Design the upper housing of a hobby servo, which bolts the unit to a panel, closes the gear train and carries the output shaft's upper bearing (10 mm outside, 3 mm wide, underside 9 mm above the mounting face). From the output axis and that face, the mounting centre lies 10.2 mm back, with M4 screws on 10 x 48.8 mm; two 1.5 mm gear pins end 9.1 mm up at 11.375 mm back and 9.9 mm up at 20.575 mm back, the nearer one pushing with about 80 N; gears of 17.2 and 15.1 mm on the output axis and the nearer pin reach 5.0 and 8.7 mm up, the second with a dish 9.4 mm wide and 1.8 mm deep in its top, and a 4.9 mm pinion on the farther pin also reaches 8.7 mm up; and the horn turns from 13.2 mm up. It meets a 19.6 x 40 mm case 3 mm below the face, where its lip enters a rim 0.4 mm thick and 0.6 mm high, is held by four 2 mm screws on 15.4 x 36 mm reaching 3.2 mm up, takes a 15.7 x 10 x 0.1 mm label, and must resist 0.67 N m and a 41 N side load at the bearing; 20,000 are needed yearly.

Bearing and pin seats must stay in line under load, so they belong in one stiff piece, injection moulded in PA6-GF30.

The bearing presses into a full 9.96 mm seat inside a 12.8 mm boss. A shoulder touches its outer ring only. Both pins end in blind sockets of 1.53 mm, which also shut them in. The case finds the shaft first, then the nearer pin through a 0.5 mm funnel, then the far one through a 0.15 mm funnel. The far socket leaves just 0.3 mm of skin under the label.

The ears are 2.5 mm thick, each with a sloping rib. Their 4.4 mm holes open to the ends through 2.7 mm slots. At 0.67 N m each screw takes only 6.7 N.

The parting line runs along the ears' underside. Screw pilots of 1.7 mm let the screws form their own threads. The label lies flush in a recess 0.1 mm deep.

The part in FreeCAD (millimetres):

```python
"""Top case.

It is built where it stands in the servo: z is up from the servo's underside, and y = 0 is the mounting centre.
The mounting face is at z = 26.6 and the output axis at y = 10.2; back is toward -y.
"""

import math
import FreeCAD as App
import Part
from FreeCAD import Vector

CASE_W, CASE_L, CASE_R = 19.6, 40.0, 1.5  # at the seam with the case below
DRAFT, STEP_DRAFT, LIP_DRAFT = 0.5, 1.0, 2.0
WALL = 1.0
TOP_WALL = 0.9
ROOF = 1.0
LAP, RIM, LAP_PLAY = 0.6, 0.4, 0.08  # lapped seams: height, outer rim, play a side
SCREW_X, SCREW_Y, POST_R = 7.7, 18.0, 2.0  # case screws and their corner posts
SCREW_D = 2.0
SCREW_L = 28
SCREW_PILOT = 1.7
HEAD_ROOM_H = 1.8
PILOT_ROOM = 1.0
LEAD_IN, INSIDE_R, CORNER_R = 0.3, 0.3, 1.0
DECK_Z, DECK_T = 23.0, 1.1
TOP_SEAM = DECK_Z + LAP
EAR_Z, EAR_T = 26.6, 2.5
SHOULDER_Z, DOME_Z, PAD_Z, BOSS_Z = 33.2, 36.6, 37.0, 39.5
EAR_SPAN, EAR_W, EAR_R = 53.8, 18.5, 1.8
EAR_HOLE, EAR_PITCH_X, EAR_PITCH_Y, EAR_SLOT = 4.4, 10.0, 48.8, 2.7
RIB_W, RIB_R, RIB_INSET = 1.5, 0.2, 0.1
RIB_ROOT_H, RIB_TIP_H = 2.0, 0.3
DOME_R, SADDLE_W, BOSS_D, ARC_R, ARC_Y = 9.4, 17.5, 12.8, 5.9, -10.0
PAD_W, PAD_FRONT, PAD_BACK, PAD_R = 17.9, -1.1, -13.5, 1.5
PIP_D, PIP_H = 4.1, 0.1  # the small boss over the middle pin
EDGE_R, STEP_R, BLEND_R = 0.5, 0.3, 0.2
LABEL_W, LABEL_L, LABEL_T, LABEL_Y = 15.7, 10.0, 0.1, -7.2
LABEL_SINK, LABEL_MARGIN = LABEL_T, 0.2  # the label lies flush
PIN_SPAN, OUT_SPAN = 9.2, 11.375
OUT_Y = 10.2
MID_Y = OUT_Y - OUT_SPAN
FAR_Y = MID_Y - PIN_SPAN
END_PLAY = 0.15
G1_FACE, G2_FACE, G3_FACE, G4_FACE = 1.2, 1.5, 3.3, 4.6
DECK_GAP, G1_GAP, G2_GAP, G4_GAP = 0.3, 0.55, 0.45, 0.4  # gaps in the gear stack: over the floor of the case below, and over each gear wheel
G1_Z = DECK_Z + DECK_GAP
G2_Z = G1_Z + G1_FACE + G1_GAP
G4_Z = G2_Z + G2_FACE + G2_GAP
STACK_TOP = G4_Z + G4_FACE + G4_GAP + G3_FACE
G3_DISH_H = 1.8
LONG_PIN_L = 13.8
LONG_PIN_Z = DECK_Z - DECK_T
SHORT_PIN_L = 9.8
SHORT_PIN_Z = 26.7
PIN_SOCKET = 1.53
LONG_PIN_ROOM, SHORT_PIN_ROOM = 0.2, 0.1  # over each pin at its longest; the pins are h13 in length
TOP_BOSS_D = 4.2
THRUST_BOSS_D = 3.0
PIN_FUNNEL = 0.5
BEARING_W = 3.0
BEARING_Z = DOME_Z - ROOF
OUTER_RING_D = 8.8
BEARING_RELIEF = 0.2
BEARING_SEAT = 9.96
SHAFT_HOLE = 7.2


def lean(height, angle=DRAFT):
    """How far a drafted wall leans over a height."""
    return height * math.tan(math.radians(angle))


def outline(corners, z):
    """A closed wire through corner arcs (x, y, radius), anticlockwise, joined by tangent lines.

    The radius is negative at an inside corner and 0 at a sharp one.
    """
    following = corners[1:] + corners[:1]
    normals = []  # the outward direction of the line after each corner
    for (x1, y1, r1), (x2, y2, r2) in zip(corners, following):
        ratio = round((r1 - r2) / math.hypot(x2 - x1, y2 - y1), 12)
        normals.append(math.atan2(y2 - y1, x2 - x1) - math.acos(ratio))
    edges = []
    for i, (x, y, r) in enumerate(corners):
        start, end = normals[i - 1], normals[i]
        if r > 0:
            middle = start + (end - start) % (2 * math.pi) / 2
        else:
            middle = start - (start - end) % (2 * math.pi) / 2
        p1, p2, p3 = [Vector(x + r * math.cos(a), y + r * math.sin(a), z) for a in (start, middle, end)]
        if r != 0:
            edges.append(Part.Arc(p1, p2, p3).toShape())
        x2, y2, r2 = following[i]
        p4 = Vector(x2 + r2 * math.cos(end), y2 + r2 * math.sin(end), z)
        if p3.distanceToPoint(p4) > 1e-6:
            edges.append(Part.LineSegment(p3, p4).toShape())
    return Part.Wire(edges)


def drafted(corners, z, height, angle):
    """A prism whose sides lean in from its outline at z by a draft angle; a negative height goes down."""
    inset = lean(abs(height), angle)
    far = [(x, y, r - inset) for x, y, r in corners]
    return Part.makeLoft([outline(corners, z), outline(far, z + height)], True, True)


def drafted_round(r, y, z, height, angle):
    """A round boss on the centre line, drafted likewise."""
    return Part.makeCone(r, r - lean(abs(height), angle), abs(height), Vector(0, y, z), Vector(0, 0, math.copysign(1, height)))


def rim_at(shape, z):
    """The level edges at a height."""
    return [e for e in shape.Edges if abs(e.CenterOfMass.z - z) < 1e-4]


def circles_at(shape, z, d):
    """The round edges of one diameter at a height."""
    return [e for e in shape.Edges if isinstance(e.Curve, Part.Circle)
            and abs(e.Curve.Center.z - z) < 1e-4 and abs(2 * e.Curve.Radius - d) < 0.02]


def rounded_rectangle(w, l, r, y=0):
    """The corners of a rounded rectangle on the centre line."""
    dx, dy = w / 2 - r, l / 2 - r
    return [(dx, y + dy, r), (-dx, y + dy, r), (-dx, y - dy, r), (dx, y - dy, r)]


def case_outline(grown):
    """The plan of the case, grown or shrunk by so much a side."""
    return rounded_rectangle(CASE_W + 2 * grown, CASE_L + 2 * grown, CASE_R + grown)


def room_outline(grown, post_r):
    """The plan inside the walls, less the four corner posts."""
    side = CASE_W / 2 + grown - EDGE_R
    end = CASE_L / 2 + grown - EDGE_R
    post_x, post_y = SCREW_X - post_r - EDGE_R, SCREW_Y - post_r - EDGE_R
    half = [(side, post_y, EDGE_R), (SCREW_X, SCREW_Y, -post_r), (post_x, end, EDGE_R),
            (-post_x, end, EDGE_R), (-SCREW_X, SCREW_Y, -post_r), (-side, post_y, EDGE_R)]
    return half + [(-x, -y, r) for x, y, r in half]


def ear_outline():
    """The plan of both ears, with their holes open to the ends."""
    hole_y = EAR_PITCH_Y / 2
    blend_x = EAR_SLOT / 2 + BLEND_R
    blend_y = hole_y + math.sqrt((EAR_HOLE / 2 + BLEND_R) ** 2 - blend_x ** 2)
    end_y = EAR_SPAN / 2 - BLEND_R
    half = [(EAR_W / 2 - EAR_R, EAR_SPAN / 2 - EAR_R, EAR_R)]
    for x in (EAR_PITCH_X / 2, -EAR_PITCH_X / 2):
        half += [(x + blend_x, end_y, BLEND_R), (x + blend_x, blend_y, BLEND_R), (x, hole_y, -EAR_HOLE / 2),
                 (x - blend_x, blend_y, BLEND_R), (x - blend_x, end_y, BLEND_R)]
    half.append((-EAR_W / 2 + EAR_R, EAR_SPAN / 2 - EAR_R, EAR_R))
    return half + [(-x, -y, r) for x, y, r in half]


def dome_outline():
    """The plan of the dome and its saddle."""
    neck_x = SADDLE_W / 2 + PAD_R
    neck_y = OUT_Y - math.sqrt((DOME_R + PAD_R) ** 2 - neck_x ** 2)
    back_x, back_y = SADDLE_W / 2 - PAD_R, LABEL_Y + PAD_R
    return [(0, OUT_Y, DOME_R), (-neck_x, neck_y, -PAD_R), (-back_x, back_y, PAD_R),
            (back_x, back_y, PAD_R), (neck_x, neck_y, -PAD_R)]


def pad_outline(inset):
    """The plan of the label pad, sharp at the front and round at the back."""
    x, front = PAD_W / 2 - inset, PAD_FRONT - inset
    back_x, back_y = PAD_W / 2 - PAD_R, PAD_BACK + PAD_R
    return [(x, front, 0), (-x, front, 0), (-back_x, back_y, PAD_R - inset), (back_x, back_y, PAD_R - inset)]


def bearing_room(seat_d):
    """The hollow for an outer ring, open downward at z = 0: a lead-in, a full seat, and a shoulder that touches that ring only."""
    seat_r = seat_d / 2
    room = Part.makeCylinder(seat_r, BEARING_W)
    room = room.fuse(Part.makeCone(seat_r + LEAD_IN, seat_r, LEAD_IN))
    return room.fuse(Part.makeCone(OUTER_RING_D / 2, OUTER_RING_D / 2 - BEARING_RELIEF, BEARING_RELIEF, Vector(0, 0, BEARING_W)))


def top_room():
    """All that is hollow in the top case: gear room, bearing seat, pin sockets and screw pilots."""
    ceiling, dome_ceiling, back = SHOULDER_Z - ROOF, DOME_Z - ROOF, PAD_BACK + WALL
    mid_socket_z, far_socket_z = STACK_TOP - G3_DISH_H + END_PLAY, STACK_TOP + END_PLAY
    room = drafted(room_outline(-TOP_WALL, POST_R), DECK_Z, ceiling - DECK_Z, DRAFT)
    room = room.makeFillet(INSIDE_R, rim_at(room, ceiling))

    # one ceiling under dome, saddle and arc step, clear of all teeth
    vault_h = dome_ceiling - ceiling
    saddle = rounded_rectangle(SADDLE_W - 2 * TOP_WALL, OUT_Y - back, CORNER_R, (OUT_Y + back) / 2)
    vault = drafted(saddle, ceiling, vault_h, STEP_DRAFT)
    vault = vault.fuse(drafted_round(DOME_R - WALL, OUT_Y, ceiling, vault_h, STEP_DRAFT))
    vault = vault.fuse(drafted_round(ARC_R - WALL, ARC_Y, ceiling, vault_h, STEP_DRAFT))
    room = room.fuse(vault.removeSplitter()).removeSplitter()

    for y, z, d in ((MID_Y, mid_socket_z, TOP_BOSS_D), (FAR_Y, far_socket_z, THRUST_BOSS_D)):  # thrust bosses, inside the gears' roots
        room = room.cut(drafted_round(d / 2, y, dome_ceiling, z - dome_ceiling, LIP_DRAFT))

    # upper bearing's seat and the shaft's hole
    room = room.fuse(bearing_room(BEARING_SEAT).translated(Vector(0, OUT_Y, BEARING_Z)))
    room = room.fuse(Part.makeCylinder(SHAFT_HOLE / 2, BOSS_Z - BEARING_Z, Vector(0, OUT_Y, BEARING_Z)))

    # The shaft leads the case on, then the long pin's funnel, then the short pin's; both sockets are blind, and shut the pins in
    for y, z, top, funnel in ((MID_Y, mid_socket_z, LONG_PIN_Z + LONG_PIN_L + LONG_PIN_ROOM, PIN_FUNNEL),
                              (FAR_Y, far_socket_z, SHORT_PIN_Z + SHORT_PIN_L + SHORT_PIN_ROOM, LEAD_IN / 2)):
        room = room.fuse(Part.makeCylinder(PIN_SOCKET / 2, top - z, Vector(0, y, z)))
        room = room.fuse(Part.makeCone(PIN_SOCKET / 2 + funnel, PIN_SOCKET / 2, funnel, Vector(0, y, z)))

    pilot_depth = HEAD_ROOM_H + SCREW_L + PILOT_ROOM - DECK_Z
    for x in (-SCREW_X, SCREW_X):  # screw pilots
        for y in (-SCREW_Y, SCREW_Y):
            place = Vector(x, y, DECK_Z)
            room = room.fuse(Part.makeCone(SCREW_PILOT / 2 + lean(pilot_depth) / 2, SCREW_PILOT / 2 - lean(pilot_depth) / 2, pilot_depth, place))
            room = room.fuse(Part.makeCone(SCREW_D / 2, SCREW_PILOT / 2, LEAD_IN, place))
    return room.removeSplitter()


ear_top, widest = EAR_Z + EAR_T, lean(EAR_Z - TOP_SEAM)
case = drafted(case_outline(widest), EAR_Z, SHOULDER_Z - EAR_Z, STEP_DRAFT)
case = case.makeFillet(EDGE_R, rim_at(case, SHOULDER_Z))
case = case.fuse(drafted(case_outline(widest), EAR_Z, TOP_SEAM - EAR_Z, DRAFT))
case = case.fuse(drafted(case_outline(-RIM - LAP_PLAY), TOP_SEAM, -LAP, LIP_DRAFT))

# ears
case = case.fuse(drafted(ear_outline(), EAR_Z, EAR_T, STEP_DRAFT)).removeSplitter()

# a sloping rib on each ear
tip, root = EAR_SPAN / 2 - RIB_INSET, CASE_L / 2 - 2 * RIB_INSET
side = [(root, ear_top), (tip, ear_top), (tip, ear_top + RIB_TIP_H), (root, ear_top + RIB_ROOT_H), (root, ear_top)]
rib = Part.Face(Part.makePolygon([Vector(-RIB_W / 2, y, z) for y, z in side])).extrude(Vector(RIB_W, 0, 0))
rib = rib.makeFillet(RIB_R, [e for e in rib.Edges if e.CenterOfMass.z > ear_top + RIB_TIP_H and e.Length > EAR_T])
case = case.fuse(rib).fuse(rib.mirror(Vector(0, 0, 0), Vector(0, 1, 0)))

# blends at the ribs' feet
blend_end = tip - RIB_R
foot_x, rib_x = RIB_W / 2 + BLEND_R, RIB_W / 2
mid_x, mid_z = foot_x - BLEND_R * math.sqrt(0.5), ear_top + BLEND_R - BLEND_R * math.sqrt(0.5)
p1 = Vector(-foot_x, -blend_end, ear_top)
p2 = Vector(foot_x, -blend_end, ear_top)
p3 = Vector(rib_x, -blend_end, ear_top + BLEND_R)
p4 = Vector(-rib_x, -blend_end, ear_top + BLEND_R)
blend = Part.Wire([
    Part.LineSegment(p1, p2).toShape(),
    Part.Arc(p2, Vector(mid_x, -blend_end, mid_z), p3).toShape(),
    Part.LineSegment(p3, p4).toShape(),
    Part.Arc(p4, Vector(-mid_x, -blend_end, mid_z), p1).toShape(),
])
case = case.fuse(Part.Face(blend).extrude(Vector(0, 2 * blend_end, 0))).removeSplitter()

# dome over the output gear, and the saddle behind it
foot = SHOULDER_Z - EDGE_R
dome = drafted(dome_outline(), foot, DOME_Z - foot, STEP_DRAFT)
case = case.fuse(dome.makeFillet(STEP_R, rim_at(dome, DOME_Z)))

# arc step over the far pin
arc_step = drafted_round(ARC_R, ARC_Y, SHOULDER_Z, DOME_Z - SHOULDER_Z, STEP_DRAFT)
case = case.fuse(arc_step.makeFillet(STEP_R, rim_at(arc_step, DOME_Z)))

# label pad
pad = Part.makeLoft([outline(pad_outline(0), SHOULDER_Z),
                     outline(pad_outline(lean(PAD_Z - SHOULDER_Z, STEP_DRAFT)), PAD_Z)], True, True)
case = case.fuse(pad.makeFillet(STEP_R, rim_at(pad, PAD_Z)))

# boss over the middle pin
pip = drafted_round(PIP_D / 2, MID_Y, DOME_Z, PAD_Z + PIP_H - DOME_Z, LIP_DRAFT)
case = case.fuse(pip.makeFillet(PIP_H / 2, rim_at(pip, PAD_Z + PIP_H)))

# bearing boss
case = case.fuse(drafted_round(BOSS_D / 2, OUT_Y, DOME_Z, BOSS_Z - DOME_Z, STEP_DRAFT)).removeSplitter()
case = case.makeFillet(STEP_R, rim_at(case, BOSS_Z) + circles_at(case, DOME_Z, BOSS_D))

# label recess
recess = rounded_rectangle(LABEL_W + 2 * LABEL_MARGIN, LABEL_L + 2 * LABEL_MARGIN, STEP_R, LABEL_Y)
case = case.cut(Part.Face(outline(recess, PAD_Z - LABEL_SINK)).extrude(Vector(0, 0, WALL)))
case = case.cut(top_room())

result = case.removeSplitter()
Part.show(result)
```
